A welding robot carries its wire on an open spool at its side. A flat ABS disc, 342 mm across and 3 mm thick, stands behind the spool. This part is the wall round the spool's rim, and keeps hands and loose wire away from it.

Measured outward from the disc's front face, on the spool's axis:
- The spool is 300 mm across and lies from 15 to 115 mm.
- The wall stands on the disc, within its edge, and covers the spool's full width.
- It leaves at least 10 mm all round the spool.
- Wire leaves through an opening at least 90° wide, centred on the x axis. The opening starts no more than 60 mm from the disc and runs out to the free edge.
- Load: knocks and stray wire only; the spool's weight goes elsewhere.
- Indoors, in a welding shop; 300 a year.

The wall carries almost nothing, so a 3 mm ABS strip is enough, and ABS can be glued straight to the ABS disc without screws or tabs.

At 300 a year a mould for a ring this size wouldn't pay. I cut the strip flat by laser, about 1065 mm long, with the opening already in its outline, and bend it hot round a form. Bent cold, it would spring open and pull on the glue.

The outside is 342 mm, flush with the disc. That leaves 336 mm inside, and 18 mm round the spool. The depth is 118 mm, 3 mm past the spool's outer side.

The opening spans 104°, and there the wall is only 56 mm high. I put the seam in the middle of this low part, so the joint is 56 mm long and not 118 mm. The ends stand 0.3° apart, about 0.9 mm, which takes up the error in the strip's length.

CAD program (FreeCAD, mm):

```python
"""Guard band. The disc's front face lies at z = 0, and outward is -z."""

import math
import FreeCAD as App
import Part
from FreeCAD import Vector


def polar(r, angle, z=0):
    return Vector(r * math.cos(math.radians(angle)), r * math.sin(math.radians(angle)), z)


GUARD_D, GUARD_DEPTH, GUARD_LOW, GUARD_CUT, GUARD_T = 342, 118, 56, (86, 190), 3
GUARD_SEAM = 0.3  # degrees left open in the band

opening = (GUARD_CUT[1] - GUARD_CUT[0]) / 2
base = Vector(0, 0, -GUARD_DEPTH)
band = Part.makeCylinder(GUARD_D / 2, GUARD_DEPTH, base).cut(
    Part.makeCylinder(GUARD_D / 2 - GUARD_T, GUARD_DEPTH, base)
)
for half, top in ((opening, -GUARD_LOW), (GUARD_SEAM / 2, 1)):
    corners = [base, polar(GUARD_D, -half, -GUARD_DEPTH), polar(GUARD_D, half, -GUARD_DEPTH), base]
    wedge = Part.Face(Part.makePolygon(corners)).extrude(Vector(0, 0, top + GUARD_DEPTH))
    band = band.cut(wedge)

result = band.removeSplitter()
Part.show(result)
```
